An angle sensor must hang centred over a magnet on the end of a motor's shaft. This piece carries its circuit board. Heights are from the seat on the motor's rear shield; angles start at the horizontal.

- Shield: 24 mm hole, 2 mm deep, on the shaft's axis; three M3 threads on a 57 mm circle at 30°, 150° and 270°.
- Board: 65 mm across, 1.6 mm thick, underside at 10.4 ± 0.1 mm. It has screw holes over the threads and two 2 mm locating holes at (±27, −9).
- The magnet's holder, 17 mm across, turns in the middle up to 7.7 mm.
- The sensor hangs 1.2 mm below the board, at its centre.
- Surrounding cover: about 71 mm inside.
- Air at 100 °C, with vibration from the machine.

Two things matter here: the sensor's height over the magnet and its place on the axis. Both should come from the mould, without adjustment. Glass-filled PPS creeps little at 100 °C, so the screws stay tight and the height holds.

A short collar pilots in the shield's 24 mm hole with 0.12 mm of play. Its bore of nearly 21 mm clears the turning holder. Three posts, 7.4 mm thick, rise 10.4 mm to the board, and long screws pass through them into the shield, so the clamping force runs straight down the posts. Two further pillars end in pins of 1.9 mm that locate the board, because its screw holes have too much play for that.

A floor and a ring wall, both 2 mm thick, tie the posts together against vibration. The wall stops 3 mm below the board. Inside corners are rounded by about 1 mm, and the posts have 1° of draft.

The model, in CadQuery:

```python
"""Encoder base. A cup that pilots in the rear shield and carries the board on three posts and two pins."""

from math import cos, radians, sin, tan
import cadquery as cq

DRAFT = 1
CLEARANCE_HOLE = {2.5: 2.9, 3: 3.4, 4: 4.5, 5: 5.5}
REAR_BOSS_END_AT = 156
REAR_HOLE_D = 24
BOARD_AT = 166.4
BOARD_T = 1.6
BASE_H, BASE_WALL, BASE_ROOT_R, BASE_POST_D, BASE_RING_D = BOARD_AT - REAR_BOSS_END_AT, 2, 1, 7.4, 57
ENCODER_SCREW_CIRCLE, ENCODER_SCREW_ANGLE = 57, 30
BOARD_PINS, BOARD_PIN_D = [(-27, -9), (27, -9)], 2


def polar(radius, angle):
    return radius * cos(radians(angle)), radius * sin(radians(angle))


def pattern(circle, count, first=0):
    """The places on a bolt circle."""
    return [polar(circle / 2, first + k * 360 / count) for k in range(count)]


def drafted(places, radius, start, end, angle):
    """Round pillars from z = start to z = end, with their walls leaning in by the draft."""
    height = abs(end - start)
    cone = cq.Solid.makeCone(radius, radius - height * tan(radians(angle)), height, dir=cq.Vector(0, 0, end - start))
    return cq.Workplane("XY", origin=(0, 0, start)).pushPoints(places).eachpoint(lambda loc: cone.moved(loc))


pilot, ring = REAR_HOLE_D / 2 - 0.06, BASE_RING_D / 2
posts = pattern(ENCODER_SCREW_CIRCLE, 3, ENCODER_SCREW_ANGLE)

base = (
    cq.Workplane("XZ")
    .polyline([
        (pilot - 1.6, -2),
        (pilot - 0.4, -2),
        (pilot, -1.6),
        (pilot, 0),
        (ring + BASE_WALL / 2, 0),
        (ring + BASE_WALL / 2 - 0.1, BASE_H - 3),
        (ring - BASE_WALL / 2 + 0.1, BASE_H - 3),
        (ring - BASE_WALL / 2, BASE_WALL),
        (pilot - 1.5, BASE_WALL),
    ])
    .close()
    .revolve(360, (0, 0, 0), (0, 1, 0))
    .union(drafted(posts, BASE_POST_D / 2, 0, BASE_H, DRAFT))
    .union(drafted(BOARD_PINS, BOARD_PIN_D, 0, BASE_H, DRAFT))
)

# Wall and posts are blended into each other and into the floor
base = (
    base.edges()
    .filter(lambda e: e.geomType() == "BSPLINE" and e.BoundingBox().zlen > BASE_WALL)
    .fillet(BASE_ROOT_R + 0.2)
)
floor = max(
    base.faces("|Z").filter(lambda f: abs(f.Center().z - BASE_WALL) < 0.01).vals(),
    key=lambda f: f.Area(),
)
base = base.newObject(floor.outerWire().Edges()).fillet(BASE_ROOT_R)

pins = drafted(BOARD_PINS, BOARD_PIN_D / 2 - 0.05, BASE_H, BASE_H + BOARD_T, 3)
holes = drafted(posts, CLEARANCE_HOLE[3] / 2 + 0.1, BASE_H, 0, 0.6)

result = base.union(pins).cut(holes)
```
